We need the plate that closes each end of a pallet fork frame and guides the loader's carrier sideways. Depths are from the frame's front face, heights from the ground.

These pieces end against its inner face and are welded to it:
- top rail: 0 to 12.7 deep, 392 to 505 high
- upper beam, a hollow tube: 12.7 to 114.3 deep, 392 to 455.5 high
- lower beam: 12.7 to 120.65 deep, 89 to 102 high
- lower rail: 0 to 12.7 deep, 64 to 102 high
- coupler lip: from 114 deep, over a crest at 517 high, down to 166 deep at 470 high
- latch plate, 12.7 thick: its upper face slopes from the lower beam to 193 deep at 39 high, and its end's lower corner is 185 deep at 28 high

The carrier lies behind 120.65, from 89 to 511 high. Forks slide along the front face, so nothing may project there. Their bottom hooks, 0 to 28 deep and 33 to 75 high, stop against the plate's inner face. A fork beside the plate pulls 14 kN forward at the top rail and presses 14 kN back at the lower rail. Stay between 15 and 650 high. 6,000 a year, outdoors.

Everything welded to this piece ends in one plane, so a flat plate does the job: S355, 9.53 mm, laser cut, and powder coated with the frame.

It stands from 33 to 545 mm high, past the lip's crest. The front edge is straight and flush with the rails. The rear edge slopes, from 198 mm deep at the foot to 149 mm at the top, because the latch plate runs further back than the lip, whose tail may stand 10 mm proud. That leaves 72 mm of plate beside the carrier's lower edge and 32 mm beside its upper edge to guide it. The lower corner of the latch plate's end stands 5 mm below the foot, still 28 mm off the ground.

The forks' forces enter at the two rails, and the carrier takes them up at nearly the same heights, so the middle has little to do. Three 54 mm square windows there save about 0.65 kg. They lie between 141 and 347 mm high, clear of both beams and their welds. Outer corners have a 20 mm radius, the windows' corners 6 mm.

The part in CadQuery (millimetres):

```python
"""Side plate, drawn flat: x is the depth from the frame's front face, y the height above the plate's foot, which is SIDE_Z above the ground."""

import cadquery as cq

MEDIUM = 9.53
SIDE_Z, SIDE_H, SIDE_TOP, SIDE_FOOT, SIDE_R = 33, 512, 149, 198, 20
WINDOWS, WINDOW, WINDOW_R, WINDOW_PITCH, WINDOW_Y, WINDOW_Z = 3, 54, 6, 76, 54, 244

windows = (
    cq.Workplane("XY")
    .center(WINDOW_Y, WINDOW_Z - SIDE_Z)
    .rarray(WINDOW_PITCH, WINDOW_PITCH, 1, WINDOWS)
    .rect(WINDOW, WINDOW)
    .extrude(MEDIUM)
    .edges("|Z")
    .fillet(WINDOW_R)
)

plate = (
    cq.Workplane("XY")
    .polyline([(0, 0), (SIDE_FOOT, 0), (SIDE_TOP, SIDE_H), (0, SIDE_H)])
    .close()
    .extrude(MEDIUM)
    .edges("|Z")
    .fillet(SIDE_R)
    .cut(windows)
)

result = plate
```
